This wheel makes the suction in a desk vacuum: about 1.4 l/s at 230 Pa, at 9,600 rpm, with 0.7 mN m available. Unloaded it can reach 13,000 rpm. It turns anticlockwise seen from above.

Heights are from the desk, on the vertical shaft axis. The shaft hangs down from the motor: 2.0 mm, with a 2.1 mm knurl, a 0.2 mm chamfer, and its tip at 21.3. The motor's bearing boss ends at 28.7. A fixed cover lies below with its top at 21.6 and a 25 mm opening for the incoming air. In the middle of that opening is a guard ring with 6.8 mm of clear bore. Three posts stand round the wheel, their inner sides at radius 23.4. The air arriving is filtered. Order 50,000 a year.

At 9,600 rpm, radius 22.5 gives a tip speed of 22.6 m/s and ρu² = 613 Pa. The 230 Pa asked is 0.38 of that, which suits backward-curved blades. The radius also leaves 0.9 mm to the posts.

Nine blades, 1.1 mm thick, hang from a 1.2 mm plate and are open below, so a plain two-part mould forms them. The wheel is 5.5 mm high, with 0.8 mm free above and below. ABS is enough: at 13,000 rpm the rim moves at 31 m/s, and ρv² is only about 1 MPa.

It is gated at the centre so that it fills evenly and runs true. The hub is then drilled to 2.0 mm, and the shaft's knurl cuts into it. The bore is blind apart from a 1.2 mm vent: its floor stops on the shaft's tip and so sets the wheel's height without a gauge. The 5 mm hub ends inside the guard ring.

CAD program (build123d, mm):

```python
"""Impeller."""

from math import cos, radians, sin, tan
from build123d import *

WALL = 1.2  # the plate that carries the blades
DRAFT = 0.7
LEAD_IN = 0.3
DECK_Z = 30.3
MOTOR_BOSS_H = 1.6
SHAFT_D = 2
SHAFT_L = 9
SHAFT_TIP_Z = DECK_Z - SHAFT_L
FAN_R, FAN_H, FAN_GAP, BLADES, BLADE_T = 22.5, 5.5, 0.8, 9, 1.1
BLADE_ARC = ((9, 0), (15.5, -30), (21.8, -50))  # radius and bearing
HUB_D, HUB_BORE = 5, SHAFT_D  # the plain shaft centres it and the knurl cuts into it
HUB_END_Z, HUB_VENT_D, DRILL_POINT = SHAFT_TIP_Z - 1.1, 1.2, 118  # the bore's floor stops on the shaft's tip and sets the fan's height
SHAFT_CHAMFER = 0.2
HUB_FLOOR_Z = SHAFT_TIP_Z + SHAFT_CHAMFER / tan(radians(DRILL_POINT / 2))
FAN_TOP_Z = DECK_Z - MOTOR_BOSS_H - FAN_GAP
FAN_Z = FAN_TOP_Z - FAN_H


def polar(r, angle):
    return r * cos(radians(angle)), r * sin(radians(angle))


def profile(*corners, plane=Plane.XZ):
    """A section from corners (u, z) or (u, z, fillet radius)."""
    with BuildSketch(plane) as section:
        Polygon(*[c[:2] for c in corners], align=None)
        for u, z, radius in (c for c in corners if len(c) == 3):
            fillet(section.vertices().sort_by_distance((u, z))[0], radius)
    return section.sketch


plate_z, bore_r, vent_r = FAN_TOP_Z - WALL, HUB_BORE / 2, HUB_VENT_D / 2
vent_z = HUB_FLOOR_Z - (bore_r - vent_r) / tan(radians(DRILL_POINT / 2))
with BuildPart(mode=Mode.PRIVATE) as blade:
    with BuildSketch(Plane.XY.offset(plate_z)):
        SlotArc(Edge.make_three_point_arc(*[polar(*point) for point in BLADE_ARC]), BLADE_T)
    extrude(amount=plate_z - FAN_Z, dir=(0, 0, -1), taper=DRAFT)
with BuildPart() as impeller:
    revolve(profile((bore_r + LEAD_IN, FAN_TOP_Z), (FAN_R, FAN_TOP_Z), (FAN_R, plate_z), (HUB_D / 2 + 0.1, plate_z, 1.2), (HUB_D / 2, HUB_END_Z, 0.6),
                    (vent_r, HUB_END_Z), (vent_r, vent_z), (bore_r, HUB_FLOOR_Z), (bore_r, FAN_TOP_Z - LEAD_IN)), Axis.Z)
    with PolarLocations(0, BLADES):
        add(blade.part)

result = impeller.part
```
